Needed: 6,000 a year of a renewable rubbing piece, two to each hand press, one at the front of the ram and one at its side.
- Rubs on a hardened steel ram, 25 mm square, that slides up and down at hand speed with oil.
- Lies loose in a pocket 18.6 mm wide and 46.6 mm tall. The front pocket has 4.3 mm corners and is 4 mm deep; the side one is 6.5 mm deep.
- At the front it must stand about 0.5 mm out of its pocket.
- Pushed from behind by two M6 set screws with 4 mm flat tips, placed evenly above and below its middle: 30 mm apart at the front, 36 mm at the side.
- Worst load: 4.8 kN through one front screw.
- It, not the ram, should wear.

The plate must be softer than the ram yet not dent under a screw tip. A load of 4.8 kN on a 4 mm flat is 380 N/mm², so annealed bronze is out and I use hard-rolled phosphor bronze strip.

A plain rectangle does the job, so it is laser cut from strip of finished thickness, with no machining on its faces. Tumbling rounds the edges, which would otherwise scrape the oil off the ram. At 18 x 46 mm it has 0.3 mm of play all round and follows the screws without jamming. The 4 mm corners clear those of the front pocket.

Strip 4 mm thick fills the front pocket's depth. Pushed 0.5 mm forward, it still has 3.5 mm of its edge held in the pocket, so the ram cannot drag it out. Both faces are alike, so a worn plate can be turned over, and one part serves both places.

The part in build123d (millimetres):

```python
"""Wear plate."""

from build123d import *

WEAR_W = 18
WEAR_H = 46
WEAR_T = 4
WEAR_R = 4

with BuildPart() as plate:
    with BuildSketch():
        RectangleRounded(WEAR_W, WEAR_H, WEAR_R)
    extrude(amount=WEAR_T)

result = plate.part
```
